On a welded aluminium hull that holds 15 bar, a gap remains between the front wall and a round deck, and this part closes it. From the deck's centre and underside: the deck has a radius of 290 mm and is 31 mm thick, the front wall's inner face lies 331 mm ahead, and the side walls, 400 mm apart outside, end 25.4 mm below the datum, where the front wall's corners start to slope in at 45°, up to its top 9.5 mm above the datum. The part also takes a flameproof breather with an M16 × 1.5 thread 16 mm long, on a 1.5 mm washer, under a cap 50 mm across that must clear the deck's rim. Sixty hulls are built a year.

The gap is 41 mm wide at the middle and 121 mm at the ends. Even a strip that spans 121 mm, merely resting on its two edges, is bent to only 14 MPa by 15 bar if it is 34.9 mm thick (1.5 × 121² / 8 over 34.9² / 6), so pressure is a small matter. What counts is a sound weld to the deck's rim and enough depth for the breather's thread.

A solid 6061 bar, 34.9 mm high, gives both. It overlaps the rim by 9.5 mm and hangs 25.4 mm below the deck, down to the side walls. That makes an inside corner under the deck where a full fillet weld fits. Plate level with the deck would offer no such corner.

The bar is sawn with 45° ends to follow the front wall, and its rear face is milled to the deck's 290 mm radius. The breather's hole lies 317 mm ahead: the cap clears the rim by 2 mm, and 6 mm of bar remain before the front wall. The thread engages over 14.5 mm, more than nine turns.

The part in OpenSCAD (millimetres):

```openscad
// Brow. z = 0 is its underside, 25.4 below the deck's; the z axis runs through the deck's centre, and the front faces -y.

$fn = 96;

END_WALL = 19.05;
ROOF = 9.53;
FRONT = -350;
DECK_UNDER = 428;
UPPER = 200;
ROOF_Z = DECK_UNDER + ROOF;
FRONT_IN = FRONT + END_WALL;
GUSSET = 25.4;
BEVEL_Z = DECK_UNDER - GUSSET;
BEVEL = ROOF_Z - BEVEL_Z;
DECK_R = 290;
ENTRY = 16;
BREATHER_Y = -317;
eps = 0.01;

// A through bore, down from the origin.
module bore(d, depth) {
    translate([0, 0, -depth - eps])
        cylinder(d = d, h = depth + 2 * eps);
}

difference() {
    rotate([90, 0, 0])
        linear_extrude(height = -FRONT_IN)
            polygon([
                [UPPER, 0],
                [UPPER - BEVEL, BEVEL],
                [-(UPPER - BEVEL), BEVEL],
                [-UPPER, 0]
            ]);
    translate([0, 0, -eps])
        cylinder(r = DECK_R, h = BEVEL + 2 * eps, $fn = 720);
    translate([0, BREATHER_Y, BEVEL])
        bore(ENTRY, BEVEL);
}
```
